This bracket carries the right side of a 3 kg splice box in a 19-inch rack, and lets the box be set up to 35 mm further back. Take the box's side face as x = 0, the front of the rack flange as y = 0, and half height as z = 0.

The rack's M6 holes lie at x = 16.05, z = ±15.9; in old racks they stand 0.8 mm nearer the box. The flange ends at x = 24.8, the standard width. The box has M5 threads in its side at (y, z) = (27, 5.2) and (84, -4.8) in its foremost position. Their screw heads are 9.5 wide and 3.7 high, and everything behind the flange must stay within x = 8.5. Height is 43.6.

Load: 15 N down, centred up to 150 mm behind the flange, or 25 N down, centred 80 mm in front of it; also 50 N forward. Dry indoor use. We need 4,000 a year, and as many of the opposite hand.

An angle does this: a flange on the rack and a long leg against the box. It is 1.9 mm DC01, bent once and powder coated. With both hands the blank is needed 8,000 times a year, which pays for a small pierce-and-blank die, and the same blank bends either way.

Two slots, 5.5 wide for M5, run 35 mm back from the screws' foremost positions. The rear one ends at y 121.75, so the leg is 126 long. The screw heads bear 2 mm on each side of the slot. Leg and head together stand 5.6 mm out, inside the 8.5 allowed.

Behind the flange the leg narrows from 43.6 to 33 mm. The 25 N load gives 25 x (80 + 27) = 2,675 Nmm at the front screw, about 9 MPa in that section with a slot cut out.

The rack slots are 10.3 x 6.6, and an M6 screw can sit 1.15 mm nearer the box than standard. Outer corners are rounded to 2 mm.

CAD program (CadQuery, mm):

```python
"""Right ear. Origin: the housing's side, the ear's face, half its height."""

import cadquery as cq

EAR_T = 1.9
CORNER_R = 2
RACK_W, HEIGHT = 482.6, 43.6
RACK_HOLES_X, RACK_HOLES_Z = 465.1, 31.75
RACK_SLOT_L, RACK_SLOT_W, RACK_SLOT_SHIFT = 10.3, 6.6, 1  # takes an M6 in posts that stand 1.6 too close
LEG_L, LEG_H, LEG_SHOULDER = 126, 33, 31
LEG_STEP = (HEIGHT - LEG_H) / 2
SETBACK, LEG_SLOT_W = 35, 5.5  # the slots let the box sit deeper in the rack
BODY_W = 433
SIDE_X = BODY_W / 2
EAR_SCREWS = [(27, 27), (84, 17)]  # y, and the height above the ear's lower edge
SIDES = (-1, 1)

reach = RACK_W / 2 - SIDE_X

# The bent sheet
ear = (
    cq.Workplane("XY")
    .polyline([(0, 0), (reach, 0), (reach, EAR_T), (EAR_T, EAR_T), (EAR_T, LEG_L), (0, LEG_L)])
    .close()
    .extrude(HEIGHT / 2, both=True)
)
ear = ear.edges(cq.selectors.NearestToPointSelector((0, 0, 0))).fillet(2 * EAR_T)
ear = ear.edges(cq.selectors.NearestToPointSelector((EAR_T, EAR_T, 0))).fillet(EAR_T)

# The leg is lower than the face
step = (
    cq.Workplane("YZ")
    .polyline([(LEG_SHOULDER, HEIGHT / 2), (LEG_SHOULDER + LEG_STEP, LEG_H / 2), (LEG_L, LEG_H / 2),
               (LEG_L, HEIGHT / 2)])
    .close()
    .extrude(EAR_T)
)
leg_slots = (
    cq.Workplane("YZ")
    .pushPoints([(y + SETBACK / 2, z - HEIGHT / 2) for y, z in EAR_SCREWS])
    .slot2D(SETBACK + LEG_SLOT_W, LEG_SLOT_W)
    .extrude(EAR_T)
)
rack_slots = (
    cq.Workplane("XZ")
    .pushPoints([(RACK_HOLES_X / 2 + RACK_SLOT_SHIFT - SIDE_X, s * RACK_HOLES_Z / 2) for s in SIDES])
    .slot2D(RACK_SLOT_L, RACK_SLOT_W)
    .extrude(-EAR_T)
)
ear = ear.cut(step).cut(step.mirror("XY")).cut(leg_slots).cut(rack_slots)

result = ear.edges("(|Y and >X) or (|X and >Y)").fillet(CORNER_R)
```
